The last piece of a washdown robot arm closes its tubular end and offers customers a standard tool face. The tube's end is the datum: 80 mm outside, 65 mm bore, six M3 threads on a 72 mm circle starting at 0°, and a 3 mm pin standing 3 mm proud on the same circle at 30°. A 61 × 1.5 mm O-ring lies on a ledge 3.2 mm inside and needs 1.2 mm of height. The tool face must lie 12 mm out, to ISO 9409-1-50-4-M6: 63 mm register, 31.5 mm recess, four M6 threads on 50 mm starting at 45°, and a 6 mm dowel hole on the same circle at 180°. It sees 54 N m of bending. Electronics lie behind it, so water must not pass. We build 500 a year.

Nothing may leak through, so every hole inside the O-ring is blind. The M6 threads are 8 mm deep and their drillings 10.5 mm, in metal 14 mm thick. I turn the plate from 6061-T6 bar, with register and recess in one chucking so that they share an axis, and anodise it.

A 64.97 mm pilot enters the tube by 2 mm. That centres the plate and leaves the O-ring its 1.2 mm.

The rim is 5.5 mm thick. Its six M3 heads sink 3 mm, flush with the shoulder, so a tool may cover them. They lie outside the seal and just clear the register. Bending of 54 N m adds about 54,000 × 36/3,888 = 500 N to the worst of them.

A 3.05 mm hole, 3.3 mm deep, fits over the pin and fixes the tool's angle without fighting the pilot.

CAD program (FreeCAD, mm):

```python
"""Tool plate. z runs outward to the tool face; the tube's end lies at z = 21, the tool face at z = 33."""

import math
import FreeCAD as App
import Part
from FreeCAD import Vector

WRIST_OFFSET = 110.7
TOOL_LENGTH = 96.7
SLIP = 0.03  # off a pilot or a bonded seat
EASY_SLIP = 0.05  # for a loose ring, or in a seat that is milled round
LEAD_IN = 0.5
EDGE = 0.3
PITCH = {2: 0.4, 2.5: 0.45, 3: 0.5, 4: 0.7, 5: 0.8, 6: 1, 8: 1.25}
CLEARANCE = {2: 2.4, 2.5: 2.7, 3: 3.4, 4: 4.5, 5: 5.5, 6: 6.6, 8: 9}
COUNTERBORE = {2.5: 5.2, 3: 6, 4: 7.5, 5: 9, 6: 11}


class WRIST:
    offset = WRIST_OFFSET
    outside = 80
    branch = 47  # axis to the branch's face
    out = offset - branch  # the crossing of the axes to the output face


TOOL_FACE = TOOL_LENGTH - WRIST.out
TOOL_HOUSING = 21
TOOL_BORE = 65
TOOL_PILOT = 2
TOOL_CIRCLE = 72
TOOL_SCREWS = 6
TOOL_FIRST = 0
TOOL_SCREW = (3, 8)
ISO_REGISTER, ISO_RECESS, ISO_CIRCLE, ISO_SCREW, ISO_DOWEL = (63, 6.5), (31.5, 6), 50, (6, 14), (6, 10)  # ISO 9409-1-50-4-M6
ISO_SCREWS, ISO_FIRST, ISO_THREAD, ISO_DOWEL_DEPTH = 4, 45, 8, 6
TOOL_PIN, TOOL_PIN_ANGLE, TOOL_PIN_PROUD = (3, 8), 30, 3  # clocks the plate on the housing


def chamfered(*corners):
    """Points (r, 0, z) of a half section from corners (diameter, z) or (diameter, z, chamfer)."""
    ring = [Vector(corner[0] / 2, 0, corner[1]) for corner in corners]
    points = []
    for k, corner in enumerate(corners):
        if len(corner) == 2:
            points.append(ring[k])
        else:
            points += [ring[k] + (other - ring[k]).normalize() * corner[2] for other in (ring[k - 1], ring[(k + 1) % len(ring)])]
    return points


def on_circle(circle, count, first=0):
    """Points (x, y) evenly spaced on a circle of that diameter."""
    turns = [math.radians(first + 360 * k / count) for k in range(count)]
    return [(circle / 2 * math.cos(turn), circle / 2 * math.sin(turn)) for turn in turns]


def holes(part, face, points, d, depth):
    """Drills the part, down from a face at that height."""
    return part.cut([Part.makeCylinder(d / 2, depth, Vector(x, y, face - depth)) for x, y in points])


def blind_threads(part, face, points, d, depth):
    """Tapped holes, drilled two and a half pitches deeper than their thread."""
    part = holes(part, face, points, d, depth)
    return holes(part, face, points, d - PITCH[d], depth + 2.5 * PITCH[d])


TOOL_POINTS = on_circle(TOOL_CIRCLE, TOOL_SCREWS, TOOL_FIRST)
TOOL_PIN_POINT = on_circle(TOOL_CIRCLE, 1, TOOL_PIN_ANGLE)
ISO_POINTS = on_circle(ISO_CIRCLE, ISO_SCREWS, ISO_FIRST)
ISO_DOWEL_POINT = [(-ISO_CIRCLE / 2, 0)]
TOOL_SHOULDER = TOOL_FACE - ISO_REGISTER[1]


def tool_plate_profile():
    back, pilot, register = TOOL_HOUSING - TOOL_PILOT, TOOL_BORE - SLIP, ISO_REGISTER[0] - SLIP
    recess, floor = ISO_RECESS[0], TOOL_FACE - ISO_RECESS[1]
    return chamfered((0, back), (pilot, back, LEAD_IN), (pilot, TOOL_HOUSING), (WRIST.outside, TOOL_HOUSING, EDGE), (WRIST.outside, TOOL_SHOULDER, EDGE),
                     (register, TOOL_SHOULDER), (register, TOOL_FACE, LEAD_IN), (recess, TOOL_FACE, LEAD_IN), (recess, floor), (0, floor))


profile = tool_plate_profile()
part = Part.Face(Part.makePolygon(profile + profile[:1])).revolve(Vector(0, 0, 0), Vector(0, 0, 1), 360)
part = holes(part, TOOL_SHOULDER, TOOL_POINTS, CLEARANCE[TOOL_SCREW[0]], TOOL_SHOULDER - TOOL_HOUSING)
part = holes(part, TOOL_SHOULDER, TOOL_POINTS, COUNTERBORE[TOOL_SCREW[0]], TOOL_SCREW[0])
part = holes(part, TOOL_HOUSING + TOOL_PIN_PROUD + EDGE, TOOL_PIN_POINT, TOOL_PIN[0] + EASY_SLIP, TOOL_PIN_PROUD + EDGE)
part = blind_threads(part, TOOL_FACE, ISO_POINTS, ISO_SCREW[0], ISO_THREAD)
part = holes(part, TOOL_FACE, ISO_DOWEL_POINT, ISO_DOWEL[0], ISO_DOWEL_DEPTH)

result = part
Part.show(result)
```
